- Carries three free rollers side by side in a conveyor bed, and pulls the bed's side rails together. It does not turn.
- Measured from the inner face of one rail: webs 3 mm thick outside 0 and 502 mm, with 8.2 mm holes; 3 mm strips centred at 167 and 335 mm, with 8.4 mm holes.
- Sleeves with an 8.2 mm bore fill the spaces between them and take the clamping force.
- M8 cap nuts, threaded 9.6 mm deep, tighten on the webs to 2.5 kN. The nuts must not bottom on the rod or reach the end of its thread.
- Rail flanges reach 17 mm out from each web; the axle's ends stay inside.
- Worst load: 343 N on one roller, through two bearings, each 14.7 mm from the middle of its nearest support.
- 7200 a year, dry indoors.

The sleeves and nuts ask for an 8 mm rod, so bright bar can be used at its drawn diameter. Free-cutting 11SMnPb30 threads cleanly at 7200 a year. Each piece is sawn, faced and threaded at both ends, then zinc plated.

The bearings sit close to the supports, so bending is small: 172 N × 14.7 mm / 50.3 mm³ = 50 MPa. Clamping adds 50 MPa in the plain rod. In the thread, which lies outside the loaded span, it is 68 MPa.

The length is 524 mm: 502 between the webs, 3 for each web and 8 beyond it. The nut is 9.6 mm deep, so it clamps the web before it bottoms. The thread is 11 mm long. Even a nut run right home stops before the thread's end. A 0.8 mm chamfer starts the nuts and leads the axle through the row of holes and sleeves.

The part in CadQuery (millimetres):

```python
"""Axle, standing on one end at z = 0; the inner face of the rail at that end lies at z = 11."""

import cadquery as cq

CLEAR_WIDTH = 502  # installation length of the rollers of a 500 track
RAIL_T = 3
THREAD_D = 8  # ISO 261 M8
THREAD_CHAMFER = 0.8
AXLE_D = THREAD_D
AXLE_END_L = 8  # beyond the web
AXLE_L = CLEAR_WIDTH + 2 * (RAIL_T + AXLE_END_L)

result = (
    cq.Workplane("XY")
    .circle(AXLE_D / 2)
    .extrude(AXLE_L)
    .edges("%CIRCLE")
    .chamfer(THREAD_CHAMFER)
)
```
